This is the removable back of a toy robot's torso, 30,000 a year, continuing the front shell's skin from the joint plane y 0. With z from the table, the front shell has a lip 1.1 to 2.1 mm inside the skin and 1.5 mm high, and bosses for 2.6 x 10 mm screws ending at y -11, at (±39.1, 112) and (±48.5, 58); between the halves lie a 39.4 mm neck ring, two 20 mm pads at x ±26, and at z 101 the shoulder bushes, 22.6 mm across from x ±48 to ±53.2 with 26 mm flanges inboard; in each turns an arm's 18.5 mm boss, which leaves through the side wall and has a 22.4 mm flange from x ±43.8 to ±45.8; three 8.6 mm keys, 13 mm apart at z 82, reach y 44.8, and the rear faces of their frame and their board are at y 38.8 and 35.6, with holes of 4.8 and 2.6 mm at (±24, 86) for 2.2 x 7 mm screws in this shell's bosses. A 67 N sideways pull on a hand, 62 mm below the shoulder, loads each bush, the electronics' warmth must escape, and the robot is dropped from 850 mm.

The back must come off for repair and still hold half of each shoulder bearing. I mould it in ABS with 2.2 mm walls, drawn to the rear.

Four sleeves run from the skin right down to the front shell's bosses. Each has a 5.6 mm well and a 2 mm floor, so short 10 mm screws do the job and 8 mm of thread engages.

Each bush lies in a half-round saddle 1.8 mm thick. The saddle is boxed to the side wall above and below, because a pull on the arm presses the bush's flange against its face. A clearance of 0.25 mm lets the flange drop in.

The rebate at the joint is 1.7 mm deep for the 1.5 mm lip. The key holes are 9.2 mm, 0.3 mm clear all round. Seven slots of 12 x 2 mm at z 54 let the warmth out. No slide is needed.

The model, in CadQuery:

```python
"""Torso rear shell."""

import math
import cadquery as cq

X, Y, Z = cq.Vector(1, 0, 0), cq.Vector(0, 1, 0), cq.Vector(0, 0, 1)
SIDES = (1, -1)  # the robot's left (+x) and right
WALL = 2.2
DRAFT = 0.7
LIP_FROM, LIP_HIGH = 1.1, 1.5  # step joint between shell halves, measured in from the skin
BOARD_T = 1.6
SHELL_SCREW = dict(d=2.6, length=10, pilot=2.05, clear=3.0, boss=5.4, bore=5.6)
SMALL_SCREW = dict(d=2.2, length=7, pilot=1.75, clear=2.6, boss=4.6, bore=4.8)
TOWER_WALL, TOWER_FLOOR = 1.4, 2.0
SHOULDER_Z = 101
NECK_Z = 121
PAD_X = 26
PAD_D = 20
PAD_SEAT_Z = 24.9
PAD_TOP_Z = 34
TORSO_Z, TORSO_DEPTH, TORSO_FULL = 74, 44, 2.8
TORSO = [(0, 26.5), (16, 26.7), (30, 27.8), (40, 30.4), (48, 35.2), (53.2, 42.3), (56.5, 52), (58, 63), (58.3, 75), (57.8, 89),
         (56.8, 102), (55.8, 112), (54, 119), (51, 124.2), (46.5, 127.4), (38, 130), (20, 131.6), (0, 132)]
SCOOP_RIM = [(0, 101), (14, 101.1), (24, 102.4), (28.8, 105), (32, 108.4), (35.2, 113.4), (38.2, 118.6), (41.2, 123.6), (43.6, 127.2), (49, 135.4)]
SCOOP_DECK = [(0, 120.6), (14, 120.6), (24, 120.6), (30, 120.6), (34.5, 120.6), (38, 121.4), (40.5, 123.2), (42.8, 125.6), (45.1, 127.8), (50.5, 136)]
SCOOP_REACH = [41.8, 41.4, 40, 38.2, 36.6, 34.6, 32.4, 30.5, 29.5, 29]
SCOOP_MIDDLE = [(-1, 120.6), (8, 120.4), (16, 120.2), (23, 119.9), (29, 118.8), (34, 116), (37.6, 111.5), (39.8, 106.5), (41.4, 102.8), (44, 101.2),
                (49, 100.8), (56, 100.5)]  # its section in the middle: depth, height
TORSO_SCREWS = [(s * x, z) for s in SIDES for x, z in ((39.1, 112), (48.5, 58))]
VENT_Z, VENT_COUNT, VENT_PITCH, VENT_L, VENT_W = 54, 7, 5, 12, 2
KEY_Z = 82
KEY_PITCH = 13
KEY_D = 8.6
KEY_BAR_Y = 38.8
KEY_BOARD_HOLES = [(-24, 4), (24, 4)]
KEY_BOARD_Y = 34
WEB_Y = -11
BOSS_D = 18.5
BOSS_BORE = 15
BOSS_FROM = 43.8
BUSH_D, BUSH_FROM, BUSH_TO, BUSH_FLANGE_D, BUSH_FLANGE_T = 22.6, 46, 53.2, 26, 2
SADDLE_T = 1.8
SADDLE_RIB_T = 1.5
THRUST_HALF_W = 5.8
LEAD_IN = 0.6
RING_D = 39.4


def slope(degrees):
    return math.tan(math.radians(degrees))


def polar(r, degrees):
    return r * math.cos(math.radians(degrees)), r * math.sin(math.radians(degrees))


def group(shapes):
    """Several bodies on one workplane, to cut or unite together."""
    return cq.Workplane("XY").newObject(list(shapes))


def rod(at, way, d, length, draft=0):
    """A round of diameter d at its tip, which runs along way and widens by the draft."""
    at = cq.Vector(at)
    if draft:
        return cq.Solid.makeCone(d / 2, d / 2 + length * slope(draft), length, at, way)
    return cq.Solid.makeCylinder(d / 2, length, at, way)


def rib(x0, x1, z0, z1, tip, root, draft=0.6):
    """A wall along y, at size on its tip and thicker toward its root."""
    w, h, length = abs(x1 - x0), abs(z1 - z0), root - tip
    grow = length * slope(draft)
    return cq.Solid.makeWedge(w, length, h, -grow, -grow, w + grow, h + grow, cq.Vector(min(x0, x1), tip, min(z0, z1)))


def boss(at, way, screw, length):
    return rod(at, way, screw["boss"], length, DRAFT)


def pilot(at, way, screw, depth):
    """The hole that a screw forms its thread in, with draft and a lead-in."""
    return rod(at, way, screw["pilot"] + 0.07, depth, -0.55).fuse(rod(at, way, screw["d"] + 0.2, 0.4, -40))


def tower(at, way, screw, length):
    """The sleeve down which a screw reaches its boss."""
    return rod(at, way, screw["bore"] + 2 * TOWER_WALL, length, DRAFT)


def tower_bore(at, way, screw, length):
    at = cq.Vector(at)
    return rod(at + way * TOWER_FLOOR, way, screw["bore"], length, DRAFT).fuse(rod(at - way, way, screw["clear"], 2 * TOWER_FLOOR))


def inset(half, by):
    """The half outline moved to its left: inward, for one that runs from the bottom up."""
    before = [(-half[1][0], half[1][1]), *half[:-1]]
    after = [*half[1:], (-half[-2][0], half[-2][1]) if half[-1][0] == 0 else None]
    moved = []
    for a, p, b in zip(before, half, after):
        way = (cq.Vector(p) - cq.Vector(a)).normalized()
        if b:
            way = (way + (cq.Vector(b) - cq.Vector(p)).normalized()).normalized()
        moved.append((p[0] - way.y * by if p[0] else 0, p[1] + way.x * by))
    return moved


def blend(a, b, share):
    return [(p[0] + (q[0] - p[0]) * share, p[1] + (q[1] - p[1]) * share) for p, q in zip(a, b)]


def spacing(points):
    run = [0]
    for a, b in zip(points, points[1:]):
        run.append(run[-1] + math.dist(a, b))
    return run


def contour(half, y, like=None):
    """The closed outline across y (one value, or one for each point). The sections of one loft are spaced alike."""
    whole = lambda h: [*h, *((-p[0], *p[1:]) for p in h[-2::-1])]
    points = [(x, y[k] if isinstance(y, list) else y, z) for k, (x, z) in enumerate(half)]
    edge = cq.Edge.makeSpline([cq.Vector(p) for p in whole(points)[:-1]], periodic=True, parameters=spacing(whole(like or half)))
    return cq.Wire.assembleEdges([edge])


def closed_over(half):
    """Closes a U by an arch well above it; the outline then starts at the arch's crown."""
    x, z = half[-1]
    return [*half, (x + 1, z + 7), (x - 6, z + 13), (x / 2, z + 15), (0, z + 15)][::-1]


def pillow(half, centre, depth, full, wall=0, rows=13):
    """A cushion along y: the outline at y = 0 shrinks toward the height centre until it closes at depth."""
    rim, pole, sections = inset(half, wall), [(0, centre)] * len(half), []
    for k in range(rows):
        c, s = polar(1, 84 * k / (rows - 1))
        r = (c ** full + s ** full) ** (-1 / full)
        sections.append(contour(blend(pole, rim, r * c * (1 - 0.025 * r * s)), (depth - wall) * r * s, half))
    return cq.Solid.makeLoft(sections)


def torso_pillow(wall=0):
    return pillow(TORSO, TORSO_Z, TORSO_DEPTH, TORSO_FULL, wall)


def scoop(wall=0):
    rim, deck = inset(SCOOP_RIM, -wall), inset(SCOOP_DECK, -wall)
    middle, end, sections = cq.Edge.makeSpline([cq.Vector(p) for p in SCOOP_MIDDLE]), SCOOP_MIDDLE[-1][0], []
    for k in range(36):
        depth, z, _ = middle.positionAt(k / 35).toTuple()
        share = (z - SCOOP_RIM[0][1]) / (SCOOP_DECK[0][1] - SCOOP_RIM[0][1])
        lag = (depth + 1) / (SCOOP_REACH[0] + 1) * (1 - (max(depth - 36, 0) / (end - 36)) ** 3)  # the sides lie nearer the joint, as the skin does
        ys = [depth - lag * (SCOOP_REACH[0] - reach + wall) for reach in [SCOOP_REACH[-1]] * 4 + SCOOP_REACH[::-1]]
        sections.append(contour(closed_over(inset(blend(rim, deck, share), -depth * slope(DRAFT))), ys, closed_over(SCOOP_DECK)))
    return cq.Solid.makeLoft(sections)


def torso_body(wall=0):
    return cq.Workplane(obj=torso_pillow(wall)).cut(scoop(wall), clean=False)


def torso_rim(wall):
    """The section at the shells' joint."""
    skin = cq.Face.makeFromWires(contour(inset(TORSO, wall), 0, TORSO))
    return skin.cut(cq.Face.makeFromWires(contour(closed_over(inset(SCOOP_DECK, -wall)), 0, closed_over(SCOOP_DECK))))


def step_joint():
    """The rebate that the rear shell has for the front shell's lip."""
    outer, inner, y0, y1 = LIP_FROM - 0.1, WALL + 0.6, -1, LIP_HIGH + 0.2
    band = torso_rim(outer).cut(torso_rim(inner)).Faces()
    return [cq.Solid.extrudeLinear(face.translate(Y * y0), Y * (y1 - y0)) for face in band]


def torso_openings():
    """Holes that the two shells share: neck, shoulders and pads."""
    return [rod((0, 0, NECK_Z - 6), Z, RING_D + 0.6, 10),
            *(rod((s * BUSH_TO, 0, SHOULDER_Z), X * s, BOSS_D + 0.7, 8) for s in SIDES),
            *(rod((s * PAD_X, 0, PAD_SEAT_Z), Z, PAD_D + 0.2, PAD_TOP_Z - PAD_SEAT_Z) for s in SIDES)]


def bush_pocket(s):
    """A saddle for the bush, boxed to the side wall above and below it, and the rib behind the boss's flange. Both flanges go in between them."""
    root, z, r = 36, SHOULDER_Z, BUSH_D / 2 + 0.05
    back, saddle, high = BOSS_FROM - 0.2, BUSH_FROM + BUSH_FLANGE_T + 0.25, r + 0.15 + SADDLE_RIB_T
    box = rib(s * saddle, s * 62, z - high, z + high, 0.1, root, 0.55)
    core = rib(s * (saddle + SADDLE_T), s * 64, z - r - 0.15, z + r + 0.15, 0, root, -0.55)
    seat = (
        cq.Workplane("XY", origin=(0, 0, z))
        .polyline([(s * (saddle - 1), 0), (s * (saddle - 1), -(r + LEAD_IN + 1)), (s * (saddle + LEAD_IN), -r),
                   (s * (BUSH_TO + 0.2), -r), (s * (BUSH_TO + 0.2), 0)])
        .close()
        .revolve(360, (0, 0, 0), (1, 0, 0))
    )
    thrust = rib(s * (back - 1.6), s * back, z - THRUST_HALF_W, z + THRUST_HALF_W, BOSS_BORE / 2 + 1, root, 0.55)
    ties = [rib(s * (back - 0.8), s * (saddle + 0.9), z + t * (THRUST_HALF_W - 1.6), z + t * (THRUST_HALF_W - 0.4), BUSH_FLANGE_D / 2 + 0.3, root, 0.55) for t in SIDES]
    return [box.cut(core).cut(seat.val()), thrust, *ties]


towers = [tower((x, WEB_Y, z), Y, SHELL_SCREW, 56) for x, z in TORSO_SCREWS]
seats = [(x, KEY_BOARD_Y + BOARD_T, KEY_Z + z) for x, z in KEY_BOARD_HOLES]

room = torso_body(WALL).cut(group([*towers, *(boss(at, Y, SMALL_SCREW, 8) for at in seats)]))
for wall in [*bush_pocket(1), *bush_pocket(-1)]:
    room = room.cut(group([wall]))
room = room.cut(group(rod((x, KEY_BAR_Y + 0.1, z), Y, 6.6, 5, DRAFT) for x, _, z in seats))

keys = (
    cq.Workplane("XZ", origin=(0, 36, KEY_Z))
    .rarray(KEY_PITCH, 1, 3, 1)
    .circle(KEY_D / 2 + 0.3)
    .extrude(-10)
)
vents = (
    cq.Workplane("XZ", origin=(0, 36, VENT_Z))
    .rarray(VENT_PITCH, 1, VENT_COUNT, 1)
    .slot2D(VENT_L, VENT_W, 90)
    .extrude(-10)
)

shell = (
    torso_body()
    .cut(room)
    .cut(group([*step_joint(), *torso_openings()]))
    .union(group(tower((x, WEB_Y, z), Y, SHELL_SCREW, 2 - WEB_Y) for x, z in TORSO_SCREWS))
    .cut(group([*(tower_bore((x, WEB_Y, z), Y, SHELL_SCREW, 56) for x, z in TORSO_SCREWS),
                *(pilot(at, Y, SMALL_SCREW, 5.9) for at in seats)]))
    .cut(keys)
    .cut(vents)
)

result = shell
```
